Two pump shafts meet end to end inside a valve block, and this part drives the second from the first.

- Measured from the mid-plane between them, each shaft has a spline from 1 to 22 mm: 14 teeth, module 2.5, 20° pressure angle, 39.5 mm over the tips.
- Behind the spline each shaft is 32.5 mm thick up to a shoulder at 39 mm, which is 38 mm across.
- The part turns in a plain hole of 51 mm and must not touch it.
- Torque 880 Nm at 1,800 rpm, in one direction, with pulsation.
- The shafts may be slightly out of line. It runs in the pump's leakage oil.
- Nothing else may hold it endwise, and it must stay on both splines.
- 1,500 a year.

A plain sleeve with one spline right through does the job. It is turned from tube and broached in a single pass, so both ends' teeth are in line.

The length is 77 mm, though only 21 mm of each shaft's teeth engage. The sleeve then floats just 0.5 mm toward either shoulder, always covers both splines, and needs no snap ring.

Outside it is 48 mm, which leaves 1.5 mm all round in the hole. Over the tooth gaps, 40 mm across, the wall is 4 mm, and 880 Nm makes 78 MPa of torsion there. With all teeth sharing, the flanks see about 65 MPa.

Small misalignment makes the flanks rub, so they must be hard. I choose 31CrMoV9 and nitride it: it distorts little, and the broached teeth need no grinding afterwards.

The model, in CadQuery:

```python
"""Coupling."""

from math import acos, cos, degrees, pi, radians, sin, tan
import cadquery as cq

MODULE, PRESSURE_ANGLE, BACKLASH, HUB_PLAY = 2.5, 20, 0.1, 0.12
COUNT, TIP_D, SHIFT = 14, 39.5, 0.8


def polar(r, angle):
    return r * cos(radians(angle)), r * sin(radians(angle))


def flank(play):
    """One involute flank from foot to tip, as (radius, degrees from the tooth's middle); play widens it for a hub."""
    pitch_r, angle = MODULE * COUNT / 2, radians(PRESSURE_ANGLE)
    base_r, root_r = pitch_r * cos(angle), pitch_r + MODULE * (SHIFT - 1.25)
    thick = MODULE * (pi / 2 + 2 * SHIFT * tan(angle)) - BACKLASH + play

    def half_angle(r):
        roll = acos(min(base_r / r, 1))
        return degrees(thick / 2 / pitch_r + tan(angle) - angle - tan(roll) + roll)

    foot_r, tip_r = root_r + 0.25 * MODULE, TIP_D / 2 + 2 * play
    return [(r, half_angle(r)) for r in (foot_r + (tip_r - foot_r) * k / 4 for k in range(5))]


def hub_flanks():
    """The flanks of the broached hole that takes a spline."""
    side = flank(HUB_PLAY)
    return [[polar(r, sign * a + 360 / COUNT * k) for r, a in side[::-sign]] for k in range(COUNT) for sign in (-1, 1)]


def broach(start, end):
    flanks = hub_flanks()
    hole = cq.Workplane("XY", origin=(0, 0, start)).moveTo(*flanks[-1][-1])
    for points in flanks:
        hole = hole.lineTo(*points[0]).threePointArc(points[2], points[4])
    return hole.close().extrude(end - start)


COUPLING_HALF = 38.5

result = (
    cq.Workplane("XY")
    .circle(48 / 2)
    .extrude(COUPLING_HALF, both=True)
    .faces("<Z or >Z")
    .edges()
    .chamfer(1)
    .cut(broach(-COUPLING_HALF, COUPLING_HALF))
)
```
